Job: stop the cover of a busway switch unit from opening while the switch is on, yet let an electrician override it with a screwdriver.

The catch rides under the cover on two fixed studs, 6 mm in diameter, at x 0 and -22, y 0; x points to the box's side wall and y to the cover. The stud heads are 9 mm across and leave 2.3 mm for the catch.

- When on, the switch's slide stands from x 15.5 to 17.5, its lower edge at y 1.6. The catch must reach under it, and withdraw with 7 mm of travel.
- If the cover is shut over the slide, the catch must yield by itself.
- The screwdriver comes in along -x at y -2.
- A return spring, 6 mm in diameter, runs from a fixed post at x 3, y 11 to a post on the catch with a 3 mm tail, and pulls with about 4 N.
- The cover's underside is at y 22.5.

Forcing the cover puts 212 N on the catch at x 16.5. Indoors; 3,000 a year.

Everything this catch does happens in one plane, so it is a flat 2 mm plate, laser cut from DC01, tumbled and zinc plated to slide freely. The studs leave 0.3 mm of play over its thickness.

Two slots, 6.2 mm wide, give the 7 mm of travel. At rest the nose ends at x 21, so it reaches 5.5 mm under the slide and clears it with 1.5 mm of travel to spare. Its top is flat, because a sloped one would let a pull on the cover push the catch back.

The nose's underside is a ramp from y -13 up to y -4. When the cover comes down on the slide, the ramp pushes the catch aside. The blunt tip between y -4 and 0.5 gives the screwdriver a face to press on.

At the other end an upstand carries the spring post at x -32, y 11. The spring then pulls parallel to the travel and passes 3.5 mm clear of the stud heads.

The part in CadQuery (millimetres):

```python
"""Cover catch. Unless the switch is off, the slide stands over its barb."""

import cadquery as cq

PLATE = 2
STUD_D = 6
PLAY = 0.2
POST_HOLE = 3.1
CATCH_STUDS = (0, -22)
CATCH_POST = (-32, 11)
CATCH_TRAVEL = 7

result = (
    cq.Workplane("XY")
    .polyline([(-37, -7), (0, -7), (14.5, -13), (21, -4), (21, 0.5), (14.5, 0.5), (14.5, 7), (-27, 7), (-27, 15.5), (-37, 15.5)])
    .close()
    .extrude(PLATE)
    .edges("|Z")
    .fillet(0.8)
    .faces(">Z")
    .workplane(origin=(0, 0, 0))
    .pushPoints([CATCH_POST])
    .hole(POST_HOLE)
    .pushPoints([(u + CATCH_TRAVEL / 2, 0) for u in CATCH_STUDS])
    .slot2D(CATCH_TRAVEL + STUD_D, STUD_D + PLAY)
    .cutThruAll()
)
```
